A suction gripper hangs from a robot's wrist on an aluminium tube, 40 mm across with a 4 mm wall. Design the piece that joins the tube's lower end to the gripper.

The gripper is 130 mm wide and much longer. Its long upper edges are rounded to a 12 mm radius, which leaves the middle 106 mm of its top flat. It has M6 threads 13 mm deep at ±44 mm along and ±46 mm across, measured from the tube's axis; M6 x 16 screws are to be used. A vacuum sensor and its coiled lead, 30 mm across, stand in the middle and reach up into the tube.

At the tube's upper end, four M6 screws on a 63 mm circle, at 45° to the gripper's length, hold it to the robot. They are turned with a long key from below, with the gripper off.

Gripper and carton weigh up to 20 kg, their centre about 0.2 m below. An emergency stop brakes them sideways at 5 m/s². One per machine, 300 a year.

A sideways stop bends the joint with 20 kg × 5 m/s² × 0.2 m = 20 N m. That is little for the screws: over 88 mm it makes about 230 N a pair. The weak place is where tube meets plate, so the plate thickens there into a boss.

It is milled from 6061, which welds to the tube. The plate is 110 x 130 mm, as wide as the gripper, and 10 mm thick; the boss is 76 mm across and 10 mm higher. The tube stands in a 4 mm deep socket, which centres it for the weld. Below that the bore is 32 mm, equal to the tube's own, so sensor and lead pass.

The M6 heads are sunk by 4 mm. This leaves 6 mm under them and puts 10 mm of each screw into the gripper. Four 7.5 mm holes on the 63 mm circle go right through boss and plate, so the long key reaches the upper screws.

CAD program (CadQuery, mm):

```python
"""Gripper adaptor."""

import cadquery as cq

CLEAR = {3: 3.4, 4: 4.5, 5: 5.5, 6: 6.6, 8: 9, 10: 11, 12: 13.5, 20: 22}
CAP_HEAD = {3: 5.5, 4: 7, 5: 8.5, 6: 10, 8: 13, 10: 16, 12: 18}
CAP = "ISO4762"
TOOL_PCD = 63
STEM_R = 20
STEM_WALL = 4
STEM_SOCKET = 4
ADAPTOR, ADAPTOR_SCREWS, ADAPTOR_BOSS, ADAPTOR_SCREW = (110, 130, 10), (44, 46), (38, 10), (CAP, 6, 16)
ADAPTOR_SEAT = 6
KEY_HOLE = 7.5

(length, width, thick), (boss_r, boss_h) = ADAPTOR, ADAPTOR_BOSS
screw_x, screw_y = ADAPTOR_SCREWS
_, screw_d, _ = ADAPTOR_SCREW

result = (
    cq.Workplane("XY")
    .box(length, width, thick, centered=(True, True, False))
    .edges("|Z")
    .fillet(4)
    .union(cq.Workplane("XY").circle(boss_r).extrude(thick + boss_h))
)
result = (
    result.workplane(offset=thick + boss_h, origin=(0, 0, 0))
    if False
    else result
)
result = result.cut(
    cq.Workplane("XY").circle(STEM_R - STEM_WALL).extrude(thick + boss_h)
).cut(
    cq.Workplane("XY", origin=(0, 0, thick + boss_h - STEM_SOCKET))
    .circle(STEM_R + 0.1)
    .extrude(STEM_SOCKET)
)
result = result.cut(
    cq.Workplane("XY")
    .rarray(2 * screw_x, 2 * screw_y, 2, 2)
    .circle(CLEAR[screw_d] / 2)
    .extrude(thick)
).cut(
    cq.Workplane("XY", origin=(0, 0, ADAPTOR_SEAT))
    .rarray(2 * screw_x, 2 * screw_y, 2, 2)
    .circle((CAP_HEAD[screw_d] + 1) / 2)
    .extrude(thick - ADAPTOR_SEAT)
)
result = result.cut(
    cq.Workplane("XY")
    .polarArray(TOOL_PCD / 2, 45, 360, 4)
    .circle(KEY_HOLE / 2)
    .extrude(thick + boss_h)
)  # for the key of the tool screws
```
